Two disc thyristors, one above the other, share a cooler that also carries their current. Take the middle of the cooler's front face as datum. The discs press on it with flat poles of 100 mm diameter, 130 mm above and below, each with 90 kN and up to 1 kW of heat. A flat copper bar, 120 mm wide, takes force and current 172 mm behind, and an M8 screw through it must hold the cooler at mid-height. An insulating duct wall fills the depth from 160 to 172 mm; it can be slotted but must bear no clamp force.

Clamp bolts in 22 mm insulating sleeves pass front to back on the centre line, 35 and 225 mm above and below. Side barriers leave 194 mm of width. Air of 40 °C rises past at about 9 m/s, and a seat may warm by 55 K. An M5 temperature probe enters one end. Make 240 a year.

Heat, current and 90 kN all go the same way, from the discs back to the bar, so the cooler is a solid spine with fins on both sides. It has a constant section, and 240 pieces of 510 mm are 122 m a year: an extrusion in 6063-T6, sawn, drilled and machined, with nickel on seat and spine end.

The spine tapers from 100 mm, the pole's width, to 40 mm at the bar, as the fins take heat on the way. Even if the force there spreads over no more than the pole's 100 mm of length, 100 x 40 = 4000 mm² carry 90 kN at 23 MPa.

Sixteen fins a side at 9 mm pitch thin from 3.5 to 2 mm. I estimate 0.048 K/W a seat, so 1 kW gives 48 K, to be tested. The section is 190 mm wide, with 2 mm to each barrier. Its shoulder stops 2 mm short of the duct wall, and only the spine passes through. Bolt holes of 22.5 mm clear the sleeves.

CAD program (CadQuery, mm):

```python
"""Rear heat sink."""

import math
import cadquery as cq

DISC_POLE = 100
SINK_W, SINK_BASE, SINK_L, SINK_GAP = 190, 12, 250, 10
FIN_T, FIN_TAPER, FIN_PITCH, FIN_COUNT = 3.5, 0.75, 9, 16  # at the root; what each flank loses toward the tip
FIN_ROOT_R, FIN_TIP_R = 2.5, 0.8
SPINE_W, SHOULDER_W, SHOULDER_H, SINK_THREAD = 40, 60, 2, 22
PLATE_T = 12
SINK_SHOULDER = SINK_BASE + FIN_COUNT * FIN_PITCH + SHOULDER_H
SHOULDER_GAP = 2  # to the duct's walls, which lie on the pole bars and may be 0.9 over their size: the clamps' force passes through the spines alone
SINK_H = SINK_SHOULDER + SHOULDER_GAP + PLATE_T
TIER_L = 2 * SINK_L + SINK_GAP
PAIR_ZS = (-(SINK_L + SINK_GAP) / 2, (SINK_L + SINK_GAP) / 2)
TIE_ZS = (-95, 95)
TIE_HOLE = 22.5
PROBE_Y = 10
PROBE_STUD = 8


def tie_points(disc_zs):
    return [(0, z + tie) for z in disc_zs for tie in TIE_ZS]


def fin_roots():
    """Half widths of the spine, which tapers from the disc's pole to the bar."""
    return [(DISC_POLE + (SPINE_W - DISC_POLE) * k / (FIN_COUNT - 1)) / 2 for k in range(FIN_COUNT)]


def sink_section():
    """An extrusion with the disc's seat on y = 0; the spine carries heat to the fins, and clamp force and current to the bar. 0.048 K/W a seat at 9 m/s."""
    half = [(SINK_W / 2, 0), (SINK_W / 2, SINK_BASE)]
    for k, root in enumerate(fin_roots()):
        y = SINK_BASE + (k + 1) * FIN_PITCH
        half += [(root, y - FIN_PITCH), (root, y - FIN_T), (SINK_W / 2, y - FIN_T + FIN_TAPER), (SINK_W / 2, y - FIN_TAPER)]
    half += [(SHOULDER_W / 2, SINK_SHOULDER - SHOULDER_H), (SHOULDER_W / 2, SINK_SHOULDER), (SPINE_W / 2, SINK_SHOULDER), (SPINE_W / 2, SINK_H)]
    return half + [(-x, y) for x, y in half[::-1]]


def fin_edges_at(xs):
    """Picks the fins' long edges that lie at the given half widths."""

    def picked(edge):
        center = edge.Center()
        finned = SINK_BASE - 1e-4 < center.y < SINK_SHOULDER - SHOULDER_H - FIN_TAPER / 2
        return finned and any(math.isclose(abs(center.x), x, abs_tol=1e-5) for x in xs)

    return picked


length = TIER_L

sink = cq.Workplane("XY").polyline(sink_section()).close().extrude(length / 2, both=True)
sink = sink.edges("|Z").filter(fin_edges_at(fin_roots())).fillet(FIN_ROOT_R)
sink = sink.edges("|Z").filter(fin_edges_at([SINK_W / 2])).fillet(FIN_TIP_R)

ties = cq.Workplane("XZ").pushPoints(tie_points(PAIR_ZS)).circle(TIE_HOLE / 2).extrude(-SINK_H)
thread = cq.Workplane("XZ", origin=(0, SINK_H, 0)).circle(8 / 2).extrude(SINK_THREAD)
probe = cq.Workplane("XY", origin=(0, PROBE_Y, -length / 2)).circle(5 / 2).extrude(PROBE_STUD + 4)

result = sink.cut(ties).cut(thread).cut(probe)
```
